Design the lower half of a flat toy gearbox, 100,000 a year, for dry use; x and y count from the left screw, z up from the joint with the upper half. It grips 2 mm pins at (44.60, 2.30), (41.46, −7.98) and (28.86, −9.97), collars landing at z −6.6, −6.0 and −6.0, and a 3 mm pin at (14.79, −12.20), collar at −4.7, loaded by 18 N some 7 mm higher; under each collar a knurl stands 0.06 mm over the pin's diameter, and the upper half holds the tops of all four pins with 0.1 mm of play; gears reach 11.9 mm round the last pin and down to −6.3. A motor lies along y 13.8, z 0, front face at x 32.6, 25.1 long, 20.1 wide and 15.1 over its flats, held by bosses of 6.15 and 10 mm, and its worm ends in a 3.8 mm journal from x 47.5 to 50.5; 2.6 mm screws enter from below at (0, 0), (49.4, 21.3) and (49.4, −20.1), and the upper half brings 2.4 mm pegs at (5.8, 0) and (51.2, −13.4) and a slotted tab 11.4 mm wide at x 39.9.

Pins, motor and screws all lie along or across one pull direction, so this is an ABS moulding from a straight-pull mould, drafted 1°, with a 1.2 mm plate and 1.3 mm walls.

The half is 8 mm deep. The motor's flat lies 7.55 mm below the joint and the floor at 6.8, so the plate has a window there. Saddles take the motor's bosses with 0.2 mm of play, bridged by ribs that crush 0.05 mm.

Each pin stands in a boss that ends where its collar lands, in a hole 0.02 mm under the pin, so the crests of its knurl are 0.08 mm tight. The 3 mm pin gets a blind hole 3.3 mm deep, closed by a small boss underneath. Round it the wall bulges to a radius of 13.6 mm, which leaves the largest gear 0.4 mm.

Screw heads sink into wells and bear on a 1.3 mm floor. Round sockets take the pegs, and a hook 0.8 mm proud, in a recess of the back wall, catches the tab.

CAD program (CadQuery, mm):

```python
"""Lower case. z = 0 is the joint, as in the brief; the left screw, from which the brief counts x and y, stands at (0.6, -25.8) here."""

import math
import cadquery as cq


def polar(centre, radius, angle):
    return (centre[0] + radius * math.cos(math.radians(angle)), centre[1] + radius * math.sin(math.radians(angle)))


MODULE = 0.5
WORM_PITCH_D = 7  # one start, right hand, 4.1 degrees of lead: it locks itself
WORM_WHEEL_TEETH, FIRST_PINION_TEETH = 32, 14
SECOND_WHEEL_TEETH, SECOND_PINION_TEETH = 29, 18
THIRD_WHEEL_TEETH, THIRD_PINION_TEETH = 33, 12
CLUTCH_TEETH = 45
MOTOR_X, MOTOR_Y = 33.2, -12  # middle of the can's front face
FIRST_BEARING, TRAIN_BEARING = 253, 189  # directions from pin 1 to pin 2, and on to pins 3 and 4
PIN_1 = (45.2, MOTOR_Y - (WORM_PITCH_D + MODULE * WORM_WHEEL_TEETH) / 2)
PIN_2 = polar(PIN_1, MODULE * (FIRST_PINION_TEETH + SECOND_WHEEL_TEETH) / 2, FIRST_BEARING)
PIN_3 = polar(PIN_2, MODULE * (SECOND_PINION_TEETH + THIRD_WHEEL_TEETH) / 2, TRAIN_BEARING)
PIN_4 = polar(PIN_3, MODULE * (THIRD_PINION_TEETH + CLUTCH_TEETH) / 2, TRAIN_BEARING)
HALF = 8  # height of each half
PLATE, WALL = 1.2, 1.3
RIB, INNER_R = 1.1, 0.45
INSIDE = HALF - PLATE
DRAFT, FINE_DRAFT = 1, 0.6
LEFT, RIGHT, FRONT, BACK = -0.5, 54.5, -49, 0
CORNER_R, EDGE_R = 4.5, 0.2
MOUNTS = [(0.6, -25.8), (RIGHT - CORNER_R, BACK - CORNER_R), (RIGHT - CORNER_R, -45.9)]  # the three screws, the left one first
END_LUG_R = 4.3
MOUNT_D = 5.7  # takes a screw's head from below
MOUNT_PASSAGE_D = 3.1  # for the 2.6 mm screws
MOUNT_TUBE_R = 3.8
MOUNT_FLOOR = 1.3  # the screw's head bears on it
WORM_BULGE_R, CLUTCH_BULGE_R, BULGE_BLEND_R = 11, 13.6, 2
RECESS_X, RECESS_END = 1, -41  # the lower half's left wall steps in between the lug and the corner
NOSE_X, NOSE_R, NOSE_Y = 0.3, 5.5, -47  # the lower half's front left corner
MOTOR_END_PLAY = 0.25  # at each end, between the lower half's saddles
ROOM_WIDTH = 20.6
LOWER_WINDOW_Y = (-22, -2.9)
PANEL_X, PANEL_DEPTH = (10, 22), 0.3  # shallow panel in the lower half's back wall
CLOSED_BOSS_D, CLOSED_BOSS_H, CLOSED_BOSS_R = 5.2, 1.2, 0.3  # under the output pin
FOOT_D, FOOT_H, FOOT_FLAT, FOOT_CHAMFER = 9.6, 2, 4, 0.7  # the boss with one flat, under pin 1
FOOT_ROOM_D, FOOT_ROOM_FLAT = 6.8, 1.2
GREASE_HOLE, GREASE_HOLE_D = (42.4, MOTOR_Y), 2.2  # under the worm
MARKS, MARK_D, MARK_LINE, MARK_DEPTH = [(9.5, -29.7), (51.1, -35)], 4.4, 0.5, 0.15  # on the underside
POINTERS, POINTER_SIZE, POINTER_H, POINTER_R = [((5.7, -35.6), 54), ((13.4, -25.4), -29)], (3.2, 0.9), 0.4, 0.35  # round ribs on the underside
PEGS, SOCKET_D, SOCKET_BOSS_D = [(6.4, -25.8), (51.8, -39.2)], 2.2, 4.2
LATCH_X, LATCH_DEPTH = 40.5, 1.3
LATCH_RECESS_W = 12.2
HOOK_W, HOOK_H, HOOK_AT, HOOK_LAND = 5, 0.7, -6, 0.5
CRADLE_X, CRADLE_W, CRADLE_PLAY = 49.1, 6.4, 0.5  # backs the worm's far end if a knock bends it
LEAD_IN = 0.3
SPLIT = HALF + FOOT_H  # height of the split over the floor
PIN_D, OUTPUT_PIN_D = 2, 3
COLLAR, OUTPUT_COLLAR = (3.6, 0.6), (5.2, 0.9)  # across and high: it stops the press on the lower boss, and the gear runs on it and keeps the pin in
PRESS = 0.02
BOSS_D, OUTPUT_BOSS_D = 4.2, 6.4
FLOAT = 0.1
GAP = 0.8  # between wheels that pass over each other: 0.3 of end float, about 0.4 of rocking on the pins, and the rest for the moulds
FACE = 1.8
LOW = -INSIDE + 0.5
THIRD_WHEEL_Z = (LOW, LOW + FACE)
SECOND_WHEEL_Z = (THIRD_WHEEL_Z[1] + GAP, THIRD_WHEEL_Z[1] + GAP + FACE)
SHROUD_T = 0.7
CLUTCH_TEETH_Z = (SECOND_WHEEL_Z[0], -SHROUD_T)
FIRST_HUB_FOOT = -5.9
HUB_FOOT = -5.3
RECESS_R = 0.3  # in the corners of recesses and pockets
CAN_LENGTH = 20.1
CAP_LENGTH = 5
NOSE_BOSS_D, NOSE_BOSS_H = 6.15, 1.7
TAIL_BOSS_D, TAIL_BOSS_H = 10, 2.1
MOTOR_LENGTH = CAN_LENGTH + CAP_LENGTH
SADDLE_PLAY = 0.2
CRUSH, CRUSH_FLANK, CRUSH_AT = 0.05, 30, 45  # four ribs in each saddle, two of them in this half, are crushed by the motor's boss as the case shuts
WORM_JOURNAL_D = 3.8


def drafted(sketch, start, end, angle=DRAFT):
    """The sketch drawn from height start down to height end, narrowing by the draft."""
    prism = cq.Workplane("XY").placeSketch(sketch).extrude(start - end, taper=angle)
    return prism.mirror("XY").translate((0, 0, start))


def turned(profile, at=(0, 0)):
    """A solid of revolution about an upright axis, from (radius, height) corners."""
    solid = cq.Workplane("XZ").polyline(profile).close().revolve(360, (0, 0, 0), (0, 1, 0))
    return solid.translate((at[0], at[1], 0))


def taper(length, angle=DRAFT):
    return abs(length) * math.tan(math.radians(angle))


def pillar(at, d, start, end, angle=DRAFT):
    """A round boss or core pin, d across at height start and narrowing toward end."""
    return turned([(0, start), (d / 2, start), (d / 2 - taper(end - start, angle), end), (0, end)], at)


def bore(at, d, mouth, end, lead=LEAD_IN, angle=0):
    """A pin hole with a lead-in at its mouth; it is d across at its far end."""
    step, throat = math.copysign(lead, end - mouth), d / 2 + taper(end - mouth, angle)
    return turned([(0, mouth), (throat + lead, mouth), (throat, mouth + step), (d / 2, end), (0, end)], at)


def pocket(sketch, depth):
    """A drafted pocket, sunk from the split, with a rounded floor."""
    return drafted(sketch, 0, depth).faces("<Z").edges().fillet(RECESS_R)


def patch(x0, x1, y0, y1):
    return cq.Wire.makePolygon([cq.Vector(x0, y0), cq.Vector(x1, y0), cq.Vector(x1, y1), cq.Vector(x0, y1)], close=True)


def flatted(at, d, flat):
    """A circle with one flat on its -x side."""
    return (
        cq.Sketch()
        .push([at])
        .circle(d / 2)
        .reset()
        .face(patch(at[0] - d, at[0] - flat, at[1] - d, at[1] + d), mode="s")
        .clean()
    )


def nearest(point):
    return cq.selectors.NearestToPointSelector((point[0], point[1], 0))


ROOM_Y = (MOTOR_Y - ROOM_WIDTH / 2, MOTOR_Y + ROOM_WIDTH / 2)
LATCH_FACE = BACK - LATCH_DEPTH
MOTOR_SPAN = (MOTOR_X - MOTOR_LENGTH - MOTOR_END_PLAY, MOTOR_X + MOTOR_END_PLAY)


def outline(inset=0.0):
    """The plan at the split. With an inset it is the plan of the inside."""
    left, right, front, back = LEFT + inset, RIGHT - inset, FRONT + inset, BACK - inset
    far_side = [(MOUNTS[2][0], front), (right, MOUNTS[2][1]), (right, back), (left, back)]
    recess = RECESS_X + inset
    nose = [(recess, NOSE_Y + inset)] if inset else [(recess, RECESS_END), (NOSE_X, RECESS_END), (NOSE_X, NOSE_Y)]
    start = (left, MOUNTS[0][1])
    plan = (
        cq.Sketch()
        .polygon([start, (recess, MOUNTS[0][1]), *nose, (PIN_4[0], NOSE_Y + inset), (PIN_4[0], front), *far_side, start])
        .vertices(nearest(nose[-1]))
        .fillet(NOSE_R - inset)
        .reset()
        .vertices(">Y")
        .fillet(CORNER_R - inset)
        .reset()
        .push([PIN_1])
        .circle(WORM_BULGE_R - inset)
        .reset()
        .push([PIN_4])
        .circle(CLUTCH_BULGE_R - inset)
        .reset()
        .clean()
    )
    if not inset:
        corners = [(RIGHT, PIN_1[1] + side * WORM_BULGE_R / 2) for side in (1, -1)] + [(PIN_4[0] + CLUTCH_BULGE_R / 2, FRONT)]
        for corner in corners:
            plan = plan.vertices(nearest(corner)).fillet(BULGE_BLEND_R).reset()
        plan = plan.push([MOUNTS[0]]).circle(END_LUG_R).reset()
        plan = plan.push([MOUNTS[2]]).circle(CORNER_R).reset().clean()
        plan = plan.face(patch(*PANEL_X, BACK - PANEL_DEPTH, BACK + 1), mode="s")
    reach = LATCH_RECESS_W / 2 + inset
    return plan.face(patch(LATCH_X - reach, LATCH_X + reach, LATCH_FACE - inset, BACK + 1), mode="s").clean()


def rooms():
    """The pockets: the gear room, and the room behind the motor's rear saddle."""
    rear, fore = MOTOR_SPAN
    plan = (
        outline(WALL)
        .push(MOUNTS)
        .circle(MOUNT_TUBE_R, mode="s")
        .reset()
        .face(patch(rear - WALL, fore + WALL, ROOM_Y[0] - RIB, BACK), mode="s")  # walls round the motor
        .face(patch(LEFT, rear, ROOM_Y[0] - RIB, ROOM_Y[0]), mode="s")
        .face(patch(CRADLE_X, CRADLE_X + WALL, MOTOR_Y - CRADLE_W / 2, MOUNTS[1][1]), mode="s")
        .push(PEGS)
        .circle(SOCKET_BOSS_D / 2, mode="s")
        .reset()
        .face(patch(PEGS[0][0] - RIB / 2, PEGS[0][0] + RIB / 2, PEGS[0][1], ROOM_Y[0]), mode="s")
        .clean()
    )
    eased = cq.Sketch()
    for face in plan:
        if face.Area() > 10:
            for shrunk in face.outerWire().offset2D(-INNER_R):
                for wire in shrunk.offset2D(INNER_R):
                    eased = eased.face(wire)
    return eased.clean()


def saddle(x, d, length):
    """A seat for one of the motor's bosses, with its crush ribs."""
    ridge, height = d / 2 - CRUSH, CRUSH + SADDLE_PLAY
    half = height / math.tan(math.radians(CRUSH_FLANK))
    seat = cq.Workplane("YZ", origin=(x, MOTOR_Y, 0)).circle((d + SADDLE_PLAY) / 2).extrude(length)
    rib = (
        cq.Workplane("YZ", origin=(x, MOTOR_Y, 0))
        .polyline([(ridge, 0), (ridge + height, -half), (ridge + height, half)])
        .close()
        .extrude(length)
    )
    for angle in (180 + CRUSH_AT, 360 - CRUSH_AT):
        seat = seat.cut(rib.rotate((0, MOTOR_Y, 0), (1, MOTOR_Y, 0), angle))
    return seat


def hook_column():
    """The drafted column that bounds the latch's hook."""
    plan = cq.Sketch().face(patch(LATCH_X - HOOK_W / 2, LATCH_X + HOOK_W / 2, LATCH_FACE - WALL / 2, BACK + 2))
    return drafted(plan, 0, HOOK_AT)


def hook():
    nose, root = LATCH_FACE + HOOK_H, LATCH_FACE - WALL / 4
    return (
        cq.Workplane("YZ", origin=(LATCH_X, 0, 0))
        .polyline([(root, HOOK_AT), (nose, HOOK_AT), (nose, HOOK_AT + HOOK_LAND), (LATCH_FACE, 0), (root, 0)])
        .close()
        .extrude(HOOK_W, both=True)
        .intersect(hook_column())
    )


def foot_boss():
    """The boss under pin 1: chamfered round its rim, with one flat."""
    r = FOOT_D / 2
    boss = turned([(0, -HALF), (r, -HALF), (r - taper(FOOT_H), FOOT_CHAMFER - SPLIT), (r - FOOT_CHAMFER, -SPLIT), (0, -SPLIT)], PIN_1)
    return boss.intersect(drafted(flatted(PIN_1, 2 * FOOT_D, FOOT_FLAT), -HALF, -SPLIT))


def collar_foot(hub_foot, collar=COLLAR):
    """The height at which a pin's collar lies on its boss."""
    return hub_foot - FLOAT - collar[1]


case = drafted(outline(), 0, -HALF).faces("<Z").edges().fillet(EDGE_R)
case = case.union(foot_boss())
case = case.union(pillar(PIN_4, CLOSED_BOSS_D, -HALF, -HALF - CLOSED_BOSS_H).faces("<Z").edges().fillet(CLOSED_BOSS_R))

# gear room, motor room and window
case = case.cut(pocket(rooms(), -INSIDE))
case = case.cut(drafted(cq.Sketch().face(patch(*MOTOR_SPAN, *ROOM_Y)), 0, -INSIDE))
case = case.cut(drafted(cq.Sketch().face(patch(*MOTOR_SPAN, *LOWER_WINDOW_Y)), 0, -HALF))
case = case.cut(saddle(MOTOR_X - MOTOR_LENGTH, TAIL_BOSS_D, -TAIL_BOSS_H - 1))
case = case.cut(saddle(MOTOR_X, NOSE_BOSS_D, NOSE_BOSS_H + 1))
case = case.cut(
    cq.Workplane("YZ", origin=(CRADLE_X - 0.5, MOTOR_Y, 0)).circle((WORM_JOURNAL_D + CRADLE_PLAY) / 2).extrude(WALL + 1)
)
case = case.cut(drafted(flatted(PIN_1, FOOT_ROOM_D, FOOT_ROOM_FLAT), -INSIDE, -SPLIT + PLATE))

# pin bosses and their holes
for pin, foot, seat in [(PIN_1, -SPLIT, collar_foot(FIRST_HUB_FOOT)), (PIN_2, -HALF, collar_foot(HUB_FOOT)), (PIN_3, -HALF, collar_foot(HUB_FOOT))]:
    case = case.union(pillar(pin, BOSS_D, foot + PLATE, seat))
    case = case.cut(bore(pin, PIN_D - PRESS, seat, foot))
seat = collar_foot(CLUTCH_TEETH_Z[0], OUTPUT_COLLAR)
case = case.union(pillar(PIN_4, OUTPUT_BOSS_D, -INSIDE, seat))
case = case.cut(bore(PIN_4, OUTPUT_PIN_D - PRESS, seat, -HALF))

# mounting holes, peg sockets and grease hole
for mount in MOUNTS:
    case = case.cut(pillar(mount, MOUNT_D, -HALF, -MOUNT_FLOOR))
    case = case.cut(pillar(mount, MOUNT_PASSAGE_D, -MOUNT_FLOOR, 0))
for at in PEGS:
    case = case.cut(bore(at, SOCKET_D, 0, -HALF, angle=FINE_DRAFT))
case = case.cut(pillar(GREASE_HOLE, GREASE_HOLE_D, -INSIDE, -HALF))
case = case.union(hook())

# marks on the underside
case = case.cut(
    cq.Workplane("XY", origin=(0, 0, -HALF))
    .pushPoints(MARKS)
    .circle(MARK_D / 2)
    .pushPoints(MARKS)
    .circle(MARK_D / 2 - MARK_LINE)
    .extrude(MARK_DEPTH)
)
for middle, bearing in POINTERS:
    case = case.union(
        cq.Workplane("XY", origin=(middle[0], middle[1], -HALF))
        .slot2D(*POINTER_SIZE, bearing)
        .extrude(-POINTER_H)
        .faces("<Z")
        .edges()
        .fillet(POINTER_R)
    )

result = case
```
